If a centrifuge rotor breaks at 4,500 rpm with all its tubes full, about 37 kJ is let loose inside the cabinet. This part surrounds the chamber and has to stop the pieces; a burst test will decide.

Datum: spindle axis and bench; angles run anticlockwise from the right, seen from above. The part stands on the tray at height 18 and may reach the deck's underside at 298.5. The insulated bowl inside has a radius of 254.5. Neighbours outside begin at radius 262. Buckets fly level at 213, and reach from 133 to 293. Four feet will be welded to the outside at the bottom.

These must pass through: two 8 mm pipes in lagging 26 mm across, at height 282, at 170° and 196°, lowered in from above; cables at 270°, in a duct 30 wide and 20 high on the tray, and a 14 mm hose at 90°, its centre at height 52; motor cooling air at 180°, low down, about 120 wide. Mass: at most 20 kg. Yearly need: 3,000.

Flying pieces are best stopped by a closed ring of steel that stretches before it tears. That points to a plain cylinder of mild steel S235: laser-cut flat, rolled, welded along one seam, and zinc plated only when the feet have been welded on too.

The inner radius is 255 mm, 0.5 mm outside the insulation, and the wall is 5 mm. For so small a gap, the seam must be ground flush inside and the ring rolled round again before the feet are welded on, as they would foul the rolls. Their welds can pull the ring out of round, so they are made with a round former clamped inside; the radius is checked after that, and must be within 0.5 mm. At 280.5 mm high that weighs 17.5 kg. A 6 mm wall would weigh 21 kg and break the mass limit.

Every opening is a notch from an edge, cut in the flat blank. The two pipe notches are 7° wide, about 31 mm, and open at the top, so the bowl can be lowered in with its pipes attached. They take only the uppermost 30 mm, though that is still within the buckets' reach. The openings for cables, air and hose start at the tray and end at height 62 or lower, well under the buckets. The band at 213 stays whole. Whether 5 mm is enough remains for the burst test.

CAD program (build123d, mm):

```python
"""Guard."""

from build123d import *

FOOT_H = 15
DECK_Z = 300
TRAY_T = 3
SKIN_T = 1.5
FLOOR_Z, UNDER_DECK = FOOT_H + TRAY_T, DECK_Z - SKIN_T
GUARD_R = 255
GUARD_T = 5
COIL_Z = 150
COIL_PITCH = 44
COIL_TURNS = 3
PIPE_Z = COIL_Z + COIL_PITCH * COIL_TURNS
GUARD_NOTCHES = [(166.5, 7, PIPE_Z - 14, UNDER_DECK), (192.3, 7, PIPE_Z - 14, UNDER_DECK),
                 (266, 8, FLOOR_Z, 44), (166, 28, FLOOR_Z, 44), (88, 4, FLOOR_Z, 62)]  # from angle, span, z0, z1
CUT = Mode.SUBTRACT


def outline(*corners):
    """A face through corners (u, v) or (u, v, radius)."""
    with BuildSketch() as sketch:
        with BuildLine():
            Polyline([c[:2] for c in corners], close=True)
        make_face()
        for u, v, radius in (c for c in corners if len(c) == 3):
            fillet(sketch.vertices().sort_by_distance((u, v))[0], radius)
    return sketch.sketch


def turned(*corners):
    """A solid of revolution about z through corners (r, z) or (r, z, radius)."""
    with BuildPart() as solid:
        with BuildSketch(Plane.XZ):
            add(outline(*corners))
        revolve()
    return solid.part


def ring(outer, inner, z0, z1):
    return turned((inner / 2, z0), (outer / 2, z0), (outer / 2, z1), (inner / 2, z1))


with BuildPart() as guard:
    add(ring(2 * (GUARD_R + GUARD_T), 2 * GUARD_R, FLOOR_Z, UNDER_DECK))
    for start, span, z0, z1 in GUARD_NOTCHES:  # for the two pipes, the cables, the motor's cooling air and the drain hose
        with BuildSketch(Plane.XZ.rotated((0, 0, start))):
            add(outline((GUARD_R - 1, z0), (GUARD_R + 9, z0), (GUARD_R + 9, z1), (GUARD_R - 1, z1)))
        revolve(revolution_arc=span, mode=CUT)

result = guard.part
```
